Please design the compound gear that drives a micro servo's output wheel. It turns freely on a fixed 1.0 mm steel pin, at about 260 rpm, greased and reversing. Take z = 0 at its underside, in mm. Both mates sit on one axis, 6.0 away, with 25° flanks. The driver is a pinion of 9 teeth, module 0.3, shifted +0.25, from z -0.4 to 1.8. The driven wheel has 24 teeth, module 0.375, shifted -0.2, from z 2.0 to 5.75. Below, the gear rests on a collar 1.97 across at z -0.05; above, a fixed face 2.0 across stands at z 5.85. The housing leaves a radius of 5.06 up to z 2.1 and 2.06 above that. At stall it passes on 55 mN m. We need 300,000 a year.

The centres settle the teeth: 31 on the wheel and 8 on the pinion. What remains is strength in little room. Stall puts 55 mN m / 1.5 mm = 37 N on the pinion, so its teeth run from the wheel's top face to z = 5.65 and mesh over 3.65 mm. Shifting the pinion out by 0.2 module thickens its roots and still leaves 0.61 mm of rim over the bore.

The wheel sees only 55 mN m / 4.65 mm = 12 N and is 1.7 mm thick, which keeps it 0.3 mm clear of the driven wheel above.

Wheel and pinion are one acetal moulding, so no joint has to carry the torque. The bore is 1.03 mm for a free greased fit. A collar 0.1 mm high takes the end thrust at a small radius, with 0.1 mm of play to the face above. Three gates round the bore fill the wheel evenly, and their scars lie in wells 0.2 mm deep.

The part in FreeCAD (millimetres):

```python
"""Third gear."""

import math
import FreeCAD as App
import Part
from FreeCAD import Vector

FIT = 0.05  # play a side where one moulding locates another
HIGH_SEAM_Z = 15.2
DECK_TOP = HIGH_SEAM_Z
DECK_SINK = 0.2
PIN_D = 1.0
RUN = 0.03  # running play on the diameter; ground core pins hold the 1 mm bores to 0.01 either way, as in precision-moulded gears
TOP_PLAY = 0.1
END_CHAMFER = 0.1


class Teeth:
    def __init__(self, module, count, shift, thinned):
        self.module = module
        self.count = count
        self.shift = shift
        self.thinned = thinned

    @property
    def pitch_r(self):
        return self.module * self.count / 2

    @property
    def tip_r(self):
        return self.pitch_r + (ADDENDUM + self.shift) * self.module

    @property
    def root_r(self):
        return self.pitch_r - (ADDENDUM + ROOT_GAP - self.shift) * self.module


PRESSURE_ANGLE, BACKLASH = 25, 0.04  # the backlash comes off the wheels
ADDENDUM, ROOT_GAP, PINION_FILLET, WHEEL_FILLET = 1.0, 0.2, 0.45, 0.3  # in modules
STAGES = [(Teeth(m, small, shift, 0), Teeth(m, large, -shift, BACKLASH))
          for m, small, large, shift in ((0.2, 9, 47, 0.25), (0.25, 10, 38, 0.35), (0.3, 9, 31, 0.25), (0.375, 8, 24, 0.2))]
FIRST_FACE = 0.8
SECOND_FACE = 0.8
THIRD_FACE = 1.7
DECK_GAP, WHEEL_GAPS = 0.2, (0.35, 0.4, 0.3)  # each is 0.1 or more wider than the end float can close
FIRST_Z = DECK_TOP - DECK_SINK + DECK_GAP  # undersides of the wheels
SECOND_Z = FIRST_Z + FIRST_FACE + WHEEL_GAPS[0]
THIRD_Z = SECOND_Z + SECOND_FACE + WHEEL_GAPS[1]
PIN_SEAT_Z = 23.4
THRUST_H = 0.1
GATES, GATE_R, GATE_WELL_D, GATE_WELL_DEPTH = 3, 2.2, 1.2, 0.2  # wells in each wheel's underside sink the gates' scars


def spline(points):
    curve = Part.BSplineCurve()
    curve.interpolate(points)
    return curve.toShape()


def gear_outline(z, teeth):
    """Involute teeth with rounded roots. A pinion has a tooth on +x, a wheel a gap on -x."""
    m, count, shift, thinned = teeth.module, teeth.count, teeth.shift, teeth.thinned
    alpha = math.radians(PRESSURE_ANGLE)
    base_r, tip_r, root_r = teeth.pitch_r * math.cos(alpha), teeth.tip_r, teeth.root_r
    foot_r = root_r + (PINION_FILLET if shift > 0 else WHEEL_FILLET) * m
    thickness = m * (math.pi / 2 + 2 * shift * math.tan(alpha)) - thinned

    def half_angle(r):
        roll = math.acos(min(base_r / r, 1))
        return thickness / (2 * teeth.pitch_r) + math.tan(alpha) - alpha - math.tan(roll) + roll

    def polar(r, angle):
        return Vector(r * math.cos(angle), r * math.sin(angle), z)

    pitch = 2 * math.pi / count
    first = 0 if shift > 0 else math.pi + pitch / 2
    radii = [foot_r + (tip_r - foot_r) * k / 6 for k in range(7)]
    edges = []
    for k in range(count):
        middle = first + k * pitch
        rising = [polar(r, middle - half_angle(r)) for r in radii]
        falling = [polar(r, middle + half_angle(r)) for r in reversed(radii)]
        edges += [spline(rising), Part.Arc(rising[-1], polar(tip_r, middle), falling[0]).toShape(), spline(falling),
                  Part.Arc(falling[-1], polar(root_r, middle + pitch / 2), polar(foot_r, middle + pitch - half_angle(foot_r))).toShape()]
    return Part.Face(Part.Wire(edges))


def gate_wells():
    wells = []
    for k in range(GATES):
        angle = 2 * math.pi * k / GATES
        wells.append(Part.makeCone(GATE_WELL_D / 2, GATE_WELL_D / 2 - GATE_WELL_DEPTH, GATE_WELL_DEPTH,
                                   Vector(GATE_R * math.cos(angle), GATE_R * math.sin(angle), 0)))
    return wells


wheel = STAGES[2][1]
face = THIRD_FACE
pinion = STAGES[3][0]
height = PIN_SEAT_Z - TOP_PLAY - THIRD_Z
shaft_d = PIN_D

bore_r = (shaft_d + RUN) / 2
gear = gear_outline(0, wheel).extrude(Vector(0, 0, face))
gear = gear.fuse(gear_outline(face, pinion).extrude(Vector(0, 0, height - face - THRUST_H)))
gear = gear.fuse(Part.makeCylinder(pinion.root_r - FIT, height)).removeSplitter()
gear = gear.cut(Part.makeCylinder(bore_r, height))
gear = gear.cut(Part.makeCone(bore_r + END_CHAMFER, bore_r, END_CHAMFER))
for well in gate_wells():
    gear = gear.cut(well)

result = gear.removeSplitter()
Part.show(result)
```
